- One of two facing levers that close on a hot sprue; the same piece should serve both sides. 2,000 a year.
- Datum: pivot axis, jaw closed; x outward, y rearward. It runs on a 1.97 mm pin, in a 4 mm slot whose cheeks end at y = −9.7, and opens by 15°.
- Slot floor: x = −3.7 from y = −8.6 to the pivot, then a concave 10 mm radius to a stop at (0.5, 7.9), met when open.
- A piston pushes outward at y ≈ 13 with up to 40 N. Its flat crown stands at x = −0.2 open and moves 3.5 mm.
- A 2.8 mm spring lying along x presses outward with 8 to 11 N, about 4 mm ahead of the pivot. Its end is at x = 1.6 open, 0.5 closed.
- A rubber pad, 16 × 5.9 × 1.2 mm, has its face at x = −6.5 and its front end at y = −26.2. Two studs, 9.5 mm apart, have 2.5 mm necks and 3.2 mm heads that catch 1.1 mm behind its back.
- Knock: 100 N at the tip, outward or sideways (along the pivot axis).

The outward knock governs. At the spring pocket it bends the jaw with 100 × 21.9 = 2,190 N mm, about 390 MPa; sideways the cheeks catch the lever at their end, so the moment is at most 100 × 16.5 = 1,650 N mm, which gives under 200 MPa. Steel bar sold at 30 HRC carries that and needs no hardening after milling.

The lever is 3.9 mm thick to run in the slot; the finger, ahead of the cheeks, is 6 mm, to back nearly the whole width of the pad. The shape is symmetrical about its mid-plane, so it turns over for the other side.

A 0.8 mm radius heel bears on the piston's crown. The belly follows the slot's curved floor 0.2 mm clear, which places the jaw for its pin.

The 3 mm spring pocket fans out through 15°, and its floor has a ridge on which the spring rocks, so the spring stays straight. That leaves side walls of 0.45 mm.

Each stud hole is countersunk in front and counterbored behind. The rear counterbore narrows to 3.5 mm above its shoulder, to keep the finger's root strong.

The model, in CadQuery:

```python
"""Jaw."""

from math import cos, radians, sin, tan
import cadquery as cq

LEDGE_W = 1
SLOT_W = 4
SHELF_X = 7
PIVOT_X = 6.5
PIN_SEAT_D = 2
PIVOT_CHAMFER = 0.3
SWING = 15  # of each jaw, from open until the pads meet
PAD_L = 16
PAD_T = 1.2
STUD_PITCH = 9.5
STUD_NECK_D, STUD_NECK_L = 2.5, 1.1  # as stretched in the jaw; both studs are alike, so a new pad fits either way round
JAW_T, FINGER_T, FINGER_R, JAW_CHAMFER = SLOT_W - 0.1, 6, 0.5, 0.25
HUB_R, REACH = 2.85, 26.2
SEAT_X = PAD_T - PIVOT_X
FINGER_Y = PAD_L - REACH
PAD_Y = PAD_L / 2 - REACH
FRONT_ANCHOR_Y, REAR_ANCHOR_Y = PAD_Y - STUD_PITCH / 2, PAD_Y + STUD_PITCH / 2
ANCHOR_BORE_D = 4.5
REAR_STEP_D, REAR_STEP_L = 3.5, 1.8  # the deep rear counterbore narrows above its shoulder, which keeps the finger's root strong
FUNNEL_D = 3.3  # a countersink leads each stud's head into its hole
ROOT_Y, ROOT_R, TIP_R = -9.1, 0.6, 0.4
THROAT_X, THROAT_R = -2.6, 1.6  # without a pad the throat meets the front end of the slot's floor before the piston's seal leaves its bore
CHAMFER_END_Y = -8.6  # the lever's chamfer runs out short of the step
TAIL_L, TAIL_X = 14.3, 1.3  # the tail's outer corner, with the jaw open
NECK_Y, BLEND_R = 7.2, 2
BELLY_X, BELLY_Y, BELLY_R = -3, 4.4, 7  # nests in the slot's curved floor, 0.2 clear of it, which places the jaw for its pin
SWELL_X, SWELL_R = -3.5, 10  # the inner edge swells to give the lever more depth round the spring's pocket
HEEL_R, HEEL_ANGLE = 0.8, 60
POCKET_D, POCKET_X, POCKET_Y = 3, 1.6, -4  # the middle of the spring's seat, with the jaw open
PISTON_L = 5.8


def turned(x, y, angle):
    """The point x, y turned anticlockwise about the origin."""
    a = radians(angle)
    return x * cos(a) - y * sin(a), x * sin(a) + y * cos(a)


def closed(x, y):
    """Where a point of the open right jaw lies once the jaw has closed."""
    return turned(x, y, -SWING)


def jaw_back(y):
    """The X of the finger's sloping back, with the jaw closed."""
    return HUB_R / cos(radians(SWING)) + y * tan(radians(SWING))


CLOSED_POCKET = closed(POCKET_X, POCKET_Y)
HEEL = (LEDGE_W / 2 + PISTON_L + HEEL_R - PIVOT_X, TAIL_L - HEEL_R)  # centre of the heel, with the jaw open


def rounded_outline(corners):
    """A sketch through corners (x, y, radius); a radius of 0 leaves the corner sharp."""
    points = [(x, y) for x, y, _ in corners]
    outline = cq.Sketch().polygon(points + points[:1])
    for x, y, radius in corners:
        if radius:
            outline = outline.reset().vertices(cq.selectors.NearestToPointSelector((x, y, 0))).fillet(radius)
    return outline.reset()


def jaw_outline():
    neck_x = SHELF_X - PIVOT_X  # the neck lands on the shelf: the open stop
    heel_x = HEEL[0] - HEEL_R / tan(radians(HEEL_ANGLE / 2))
    flank_y = TAIL_L - (neck_x - heel_x) * tan(radians(HEEL_ANGLE))
    return rounded_outline([
        (SEAT_X, -REACH, 0),
        (jaw_back(-REACH), -REACH, TIP_R),
        (*closed(HUB_R, 0), HUB_R),
        (*closed(TAIL_X, TAIL_L), 0),
        (*closed(heel_x, TAIL_L), HEEL_R),
        (*closed(neck_x, flank_y), BLEND_R),
        (*closed(neck_x, NECK_Y), BLEND_R),
        (BELLY_X, BELLY_Y, BELLY_R),
        (SWELL_X, CLOSED_POCKET[1], SWELL_R),
        (THROAT_X, ROOT_Y, THROAT_R),
        (SEAT_X, ROOT_Y, ROOT_R),
    ])


plan = jaw_outline()

# Lever, chamfered along its back
slab = cq.Workplane("XY").placeSketch(plan).extrude(JAW_T / 2)
chamfer_end = cq.Workplane("XZ", origin=(0, CHAMFER_END_Y, 0))
lever = (
    slab.copyWorkplane(chamfer_end)
    .split(keepBottom=True)
    .edges(cq.selectors.NearestToPointSelector((*closed(HUB_R, 0), JAW_T / 2)))
    .chamfer(JAW_CHAMFER)
)
root = slab.copyWorkplane(chamfer_end).split(keepTop=True)

# Thicker finger, as wide as the pad, blended into the lever
finger = (
    cq.Workplane("XY")
    .placeSketch(plan)
    .extrude(FINGER_T / 2)
    .copyWorkplane(cq.Workplane("XZ", origin=(0, FINGER_Y, 0)))
    .split(keepTop=True)
)
jaw = (
    lever.union(root)
    .union(finger)
    .faces(">Z")
    .edges("not >Y")
    .chamfer(JAW_CHAMFER)
    .edges(cq.selectors.NearestToPointSelector((SEAT_X / 2, FINGER_Y, JAW_T / 2)))
    .fillet(FINGER_R)
)

# Pivot bearing
jaw = (
    jaw.copyWorkplane(cq.Workplane("XY", origin=(0, 0, JAW_T / 2)))
    .cskHole(PIN_SEAT_D, PIN_SEAT_D + 2 * PIVOT_CHAMFER, 90)
    .mirror("XY", union=True)
)

# Anchors for the pad's studs
depth = HUB_R - SEAT_X - STUD_NECK_L
jaw = (
    jaw.copyWorkplane(cq.Workplane("YZ", origin=(HUB_R, FRONT_ANCHOR_Y, 0)))
    .hole(ANCHOR_BORE_D, depth)
    .copyWorkplane(cq.Workplane("YZ", origin=(HUB_R, REAR_ANCHOR_Y, 0)))
    .cboreHole(REAR_STEP_D, ANCHOR_BORE_D, depth - REAR_STEP_L, depth)
    .copyWorkplane(cq.Workplane("ZY", origin=(SEAT_X, 0, 0)))
    .pushPoints([(0, FRONT_ANCHOR_Y), (0, REAR_ANCHOR_Y)])
    .cskHole(STUD_NECK_D, FUNNEL_D, 90, STUD_NECK_L)
)

# Spring pocket, sunk in line with the spring both open and closed: the spring stays straight, and rocks on the floor's ridge
for way in (closed(-1, 0), (-1, 0)):
    seat = cq.Plane(origin=(*CLOSED_POCKET, 0), xDir=(0, 0, 1), normal=(*way, 0))
    jaw = jaw.cut(cq.Workplane(seat).circle(POCKET_D / 2).extrude(2 * HUB_R))

# The pocket keeps its full width between the two, so that the spring swings freely
jaw = jaw.cut(
    cq.Workplane("XY", origin=(*CLOSED_POCKET, 0))
    .polyline([(0, 0), closed(-2 * HUB_R, 0), (-2 * HUB_R, 0)])
    .close()
    .extrude(POCKET_D / 2, both=True)
)

result = jaw
```
